- Supports loose cables where they pass over the battery bay of a feed wagon, along the inner side of each chassis rail.
- Datum: the rail's inner face and top edge, and the bay's front wall.
- The rail is painted steel box section, 80 mm high, wall 4 mm, its outer corners rounded to 8 mm.
- The cables' undersides run 10 mm below the rail's top. On the fuller side their centres lie 32, 43 and 52 mm from its face, with diameters of 10, 7 and 5 mm. One more 5 mm cable lies on top of them.
- Support is needed from 60 to 540 mm behind the bay's front wall.
- Cables are laid in from above after welding and painting.
- Load: the cables, and a hand leaning on them, about 50 N.
- Wash water must run off.
- 300 a year, two per wagon.

The rail already makes one side of a trough, so the part needs only a floor and one lip. I fold an angle from 2 mm S235 with a single bend and weld its long edge to the rail. A full channel would add a second bend and a crevice against the rail.

The floor is 60 mm wide, which leaves 58 mm inside the lip. The outermost cable ends 54.5 mm from the rail, so it has 3.5 mm to spare. The lip stands 25 mm above the floor. The upper cable's top lies at about 15 mm, so it cannot roll out over the lip when the wagon jolts. On the other side the rail stands only 10 mm above the floor at the front end, with a rounded corner, and could let it out. So it is tied to the cables under it, at both ends and in the middle.

At 500 mm long it covers the whole stretch. Both ends are open, for water to leave and cables to enter without a hole to line. Nothing is drilled, and the top is open for laying cables in.

Welded on level, the trough would not shed all its wash water: a film of 2 to 3 mm would stay on the floor. So it is welded on with a fall of 10 mm to the rear, the floor's underside 12 mm below the rail's top at the front end and 22 mm at the rear end. The loose cables sink with it, to 20 mm below the rail's top at the rear end. The fall is set in welding and not in the sheet, so one part still fits both rails; the model shows that part level.

The cables lie across the floor's end edges, and a hand can lean on the lip. Sharp edges could cut both, so the ends and the lip's top are rounded to 0.5 mm before painting.

The model, in build123d:

```python
"""Cable trough, as it lies on the left rail; for the right one it is turned half round.

x = 0 is the edge that is welded to the rail's inner face, z = 0 the floor's underside, and y = 0 the middle of the length,
300 behind the bay's front wall. y points to the rear. The trough is drawn level; on both rails it is welded on with a fall of 10 to the rear.
"""

import math
from build123d import *

BEND = 1.25  # inside bend radius, in sheet thicknesses
TROUGH_W = 60
TROUGH_H = 27
TROUGH_L = 500
TROUGH_T = 2
EDGE_R = 0.5  # spares cables and hands


def cos(a): return math.cos(math.radians(a))


def tan(a): return math.tan(math.radians(a))


class Via(tuple):
    """A point of an outline that an arc runs through."""


def outline(plane, points):
    """A closed outline on the plane; a third number rounds that corner."""
    ring = [*points, points[0]]
    with BuildSketch(plane) as sketch:
        with BuildLine():
            for a, b, c in zip(ring, ring[1:], [*ring[2:], None]):
                if isinstance(b, Via):
                    ThreePointArc(a[:2], tuple(b), c[:2])
                elif not isinstance(a, Via):
                    Line(a[:2], b[:2])
        make_face()
        for p in points:
            if len(p) > 2:
                fillet(sketch.vertices().sort_by_distance((*p[:2], 0))[0], p[2])
    return sketch.sketch


def folded(plane, points, t):
    """The section of a bent sheet. The points follow one face, the sheet lies to their left (t > 0) or right; a third number is a rolled radius."""
    p = [Vector(*q[:2]) for q in points]
    ways = [(b - a).normalized() for a, b in zip(p, p[1:])]
    normal = lambda way: Vector(-way.Y, way.X) * t
    run = [(p[0], normal(ways[0]), tuple)]
    for corner, given, a, b in zip(p[1:], points[1:], ways, ways[1:]):
        turn = math.copysign(a.get_angle(b), a.cross(b).Z)
        r = given[2] if len(given) > 2 else abs(t) * (BEND + (turn * t > 0))
        back, middle = r * tan(abs(turn) / 2), corner + (b - a).normalized() * (r / cos(turn / 2) - r)
        run += [(corner - a * back, normal(a), tuple), (middle, normal((a + b).normalized()), Via), (corner + b * back, normal(b), tuple)]
    run.append((p[-1], normal(ways[-1]), tuple))
    return outline(plane, [kind((q.X, q.Y)) for q, n, kind in run] + [kind(((q + n).X, (q + n).Y)) for q, n, kind in run[::-1]])


def bent(plane, points, t, length):
    extrude(folded(plane, points, t), amount=length, dir=plane.z_dir)


with BuildPart() as tray:
    bent(Plane.XZ.offset(-TROUGH_L / 2), [(0, 0), (-TROUGH_W, 0), (-TROUGH_W, TROUGH_H)], -TROUGH_T, TROUGH_L)
    # both ends, on round the bend, and the lip's top
    fillet(tray.edges().filter_by(Axis.X) + tray.edges().filter_by(Axis.Y).group_by(Axis.Z)[-1], EDGE_R)

result = tray.part
```
